A servo is screwed to a 2 mm plate by two M3 x 8 screws at each end, and there's no room behind the plate for a spanner. Design the piece that takes one end's pair of screws.

Put the datum midway between the two screws, on the plate's rear face. The screws sit 5 mm to either side of it. The servo's ear is 2.5 mm thick, so 3.5 mm of each screw comes through. The plate's window for the servo case starts 3.25 mm from the line of the screws, and your piece must not overhang it. Lengthwise there are 25 mm free, and 7.9 mm in depth, up to the servo's plug.

The gear on the servo can pull up to 150 N on a screw, with rotor vibration all the time. Each aircraft takes four, so 240 a year.

Two loose nuts would turn and drop. One bar with both threads can't turn, because each screw holds it for the other.

It is 5 mm 7075 plate, laser-cut, with both M3 threads drilled and tapped in a jig. The 3.5 mm of screw that comes through is all in thread, and its tip stays inside the bar. At 150 N the thread sees about 150 / (pi x 3 x 3.5 x 0.5) = 9 MPa, so tightening loads it more than the gear does. Plain threads don't lock against the vibration, so the screws are set with medium threadlocker.

The width of 6.5 mm brings the edge level with the servo's window and leaves 1.75 mm beside each thread. The length is 18.5 mm, and the ends are round, with no corners to catch on wires.

CAD program (build123d, mm):

```python
"""Tilt nut plate."""

from build123d import *

SIDES = (1, -1)  # left, right
CUT = Mode.SUBTRACT
TILT_SERVO = (40.5, 20, 8.5, 16.5, 10, 48, 10, 2.5)  # standard servo face, 48 x 10
NUT_PLATE_T = 5
TILT_NUT_PLATE = (3, TILT_SERVO[6], 6.5)


def ears(at, pitch):
    return [(at[0] + s * pitch / 2, at[1]) for s in SIDES]


def make_nut_plate(d, pitch, width):
    """Two threads behind a servo's ears, where a spanner would have no room.."""
    with BuildPart() as plate:
        with BuildSketch():
            SlotCenterToCenter(pitch + 2, width)
            with Locations(*ears((0, 0), pitch)):
                Circle(d / 2, mode=CUT)
        extrude(amount=NUT_PLATE_T)
    return plate.part


result = make_nut_plate(*TILT_NUT_PLATE)
```
